Through the middle of a robot joint runs a 5.5 mm cable, lying in a loose turn, and this part shields it from a motor shaft that spins round it at up to 3,000 rpm. From the joint's output seam, it is held by a press fit in a steel flange, bore 19.93 from 4 to 24 mm; it centres a gear cup of 20 bore at 24 to 29.5, runs in a 20 mm lip seal at 41.5 to 45.5, and passes the 21 mm bore of the shaft from 46 to 122.5. From 123 to 126 it must turn an encoder ring of 19.94 bore, with a flat 9.62 from the axis, without slip, the cable's plug has to pass through it, and 300 are made a year.

Four neighbours want nearly the same diameter, so I give the tube one outside size, 19.96, from end to end. It can then be ground in one pass, and the press fit, the cup's seat, the seal's track and the encoder's seat are all in line. It is 0.03 tight in the flange, has 0.04 of play in the cup and leaves 0.52 a side to the spinning shaft.

I use C45 drawn tube, turned from both ends before grinding. Aluminium would wear under the seal's lip, and so would C45 as drawn: the lip runs at 3.1 m/s and wants a track of at least 45 HRC, while drawn C45 has less than 30. So I have the tube induction hardened and tempered to 45 to 55 HRC from 38 to 49 mm, after turning; grinding then trues what the heat has warped outside. The 17 mm bore lets the plug through and gives the cable room for its loose turn; the wall is 1.48.

The length is 122, from the flange's step to the end of the encoder ring's seat. The encoder ring is 0.02 tight on the tube, and this press fit keeps it from slipping. A flat milled over the last 3.5 mm, 0.38 deep, backs it up: it lies 0.02 clear of the ring's flat, so a ring that came loose could turn by only 0.4 degrees either way. Both ends are chamfered outside for assembly.

The part in build123d (millimetres):

```python
"""Large cable tube."""

import math
from types import SimpleNamespace
from build123d import *

SEAM = 0.5  # each side of a turning seam
LARGE = SimpleNamespace(
    name="Large", od=114, length=139, branch_od=112, branch_at=70, branch=68, band=10, band_bore=108.8, band_wall=2,
    cap=8, cap_skin=2, cap_round=3, cap_pcd=104, cap_screw=(3, 10),
    mouth=107, core=92, room=106, rim=96, window=(100, 80, 66),
    spigot=88, socket=12, side_screws=10, side_screw=(4, 20), side_pins=5, side_pin=(5, 20), dish=(44, 6),
    ring=6, ring_pcd=99, ring_screws=12, ring_screw=(3, 25), seal=(70, 78, 4),
    roller=(60, 90, 13), roller_pitch=74.2, roller_d=4.9, clamp=(68, 3.5), clamp_pcd=51, clamp_screw=(4, 12), neck=40,
    spline=(85, 10), spline_pcd=75, spline_screws=12, spline_screw=(4, 16), pitch_d=63.5, cup=22, hub=2.5,
    boss=(40, 5.5), boss_pcd=30, boss_screws=8, boss_screw=(5, 16), boss_pins=4, tube=(20, 17), tube_seal=(20, 26, 4),
    bearing=(25, 37, 7), bearing_no=6805, shoulder=28.5, lip=33, sleeve=88, pillar_pcd=82, pillar=(3, 5.5),
    retainer=(55, 3), retainer_pcd=45, retainer_screw=(3, 10), preload=100,
    stator=(76, 56, 25), coil=5, rotor_bore=44, slots=18, poles=20, lead_hole=(35, 6), lead_angle=60,
    brake=(64, 13), brake_pcd=56, brake_screw=(3, 16), board=90, board_hole=23, reader_boss=5.3,
    cable=5.5, twist=4, motor_lead=4.5, motor_notch=13, plug_height=4, inner_plug=17, outer_plug=29, motor_plug=6)
WRIST = SimpleNamespace(
    name="Wrist", od=82, length=110, branch_od=80, branch_at=51, branch=51, band=9, band_bore=77.1, band_wall=1.5,
    cap=6, cap_skin=2, cap_round=2.5, cap_pcd=74, cap_screw=(2.5, 8),
    mouth=78, core=65, room=74, rim=68, window=(70, 56, 44),
    spigot=64, socket=10, side_screws=8, side_screw=(3, 14), side_pins=4, side_pin=(4, 16), dish=(30, 4),
    ring=4.5, ring_pcd=71, ring_screws=8, ring_screw=(2.5, 20), seal=(46, 52, 3),
    roller=(40, 65, 10), roller_pitch=52, roller_d=3.8, clamp=(47, 2.5), clamp_pcd=34, clamp_screw=(3, 10), neck=25.5,
    spline=(60, 6.5), spline_pcd=54, spline_screws=12, spline_screw=(3, 12), pitch_d=43.2, cup=20.5, hub=2,
    boss=(27, 3.5), boss_pcd=19, boss_screws=6, boss_screw=(4, 12), boss_pins=2, tube=(11, 9), tube_seal=(11, 17, 4),
    bearing=(15, 24, 5), bearing_no=6802, shoulder=17.6, lip=21, sleeve=62, pillar_pcd=56, pillar=(2.5, 5),
    retainer=(34.5, 2), retainer_pcd=28, retainer_screw=(2, 8), preload=60,
    stator=(50, 35, 13), coil=4, rotor_bore=26, slots=18, poles=20, lead_hole=(22.5, 4), lead_angle=75,
    brake=(41, 10), brake_pcd=34, brake_screw=(2.5, 14), board=65, board_hole=14, reader_boss=4.5,
    cable=3.5, twist=1.8, motor_lead=3, motor_notch=8.5, plug_height=3, inner_plug=12, outer_plug=20.5, motor_plug=2.5)
END_PLATE = 3
PILOT = 2
TUBE_PLAY = 0.04
TUBE_FLAT = 0.4
ENCODER_RING = 2
ENCODER_SEAT = 3
for j in (LARGE, WRIST):  # the stack of a module, from the output to the cap
    j.z_roller = SEAM + j.ring
    j.z_clamp = j.z_roller + j.roller[2]
    j.z_seat = j.z_clamp + 2
    j.z_cup = j.z_clamp + j.clamp[1] + 1
    j.z_spline = j.z_cup + j.cup
    j.z_web = j.z_spline + j.spline[1]
    j.z_front = j.z_web + j.hub
    j.z_retainer = j.z_front + j.bearing[2]
    j.z_stator = j.z_retainer + 1 + j.coil
    j.z_rear = j.z_stator + j.stator[2] + 1.5
    j.z_plate = j.z_stator + j.stator[2] + j.coil + 0.5 + PILOT
    j.z_brake = j.z_plate + END_PLATE
    j.z_encoder = j.z_brake + j.brake[1] + 0.5
    j.z_reader = j.z_encoder + ENCODER_RING + 0.5
    j.z_board = j.z_reader + j.reader_boss
    j.z_cap = j.length - j.cap
    j.z_tube = j.dish[1] - j.socket + 10
    j.z_tube_end = j.z_reader + ENCODER_SEAT
    j.lead_x, j.lead_y = (j.lead_hole[0] * f(math.radians(j.lead_angle)) for f in (math.cos, math.sin))


def outline(points, plane=Plane.XY):
    """A closed sketch through corners (u, v); a third number rounds that corner or, if negative, chamfers it."""
    with BuildSketch() as sketch:
        with BuildLine():
            Polyline([p[:2] for p in points], close=True)
        make_face()
        for u, v, size in (p for p in points if len(p) > 2 and p[2]):
            corner = sketch.vertices().sort_by_distance((u, v, 0))[0]
            if size > 0:
                fillet(corner, size)
            else:
                chamfer(corner, -size)
    return plane.location * sketch.sketch.face()


def lathe(*points):
    """The half section of a round piece, from corners (diameter, z)."""
    return outline([(p[0] / 2, *p[1:]) for p in points], Plane.XZ)


def block(x, y, z, mode=Mode.ADD):
    """A box between two values of each of x, y and z."""
    with Locations((sum(x) / 2, sum(y) / 2, sum(z) / 2)):
        Box(abs(x[1] - x[0]), abs(y[1] - y[0]), abs(z[1] - z[0]), mode=mode)


def both(size):
    return -size / 2, size / 2


LARGE.rated, LARGE.peak = 140, 180  # the reducer's mean torque; the motor gives 2.05 x 100 x 0.7 = 143 N m, and 180 at 16.5 A. The brake holds 220
WRIST.rated, WRIST.peak = 24, 28  # the reducer's rating; the motor gives 0.38 x 100 x 0.7 = 27 N m, and 28 at 4.5 A. The brake holds 35
j = LARGE

# C45 drawn tube; the seal's track, z = 38 to 49, is induction hardened and tempered to 45 to 55 HRC before the outside is ground
od = j.tube[0] - TUBE_PLAY
with BuildPart() as part:
    revolve(lathe((j.tube[1], j.z_tube), (od, j.z_tube, -0.3), (od, j.z_tube_end, -0.4), (j.tube[1], j.z_tube_end)), Axis.Z)
    block((j.tube[0] / 2 - TUBE_FLAT, od), both(od), (j.z_reader - 0.5, j.z_tube_end), Mode.SUBTRACT)

result = part.part
```
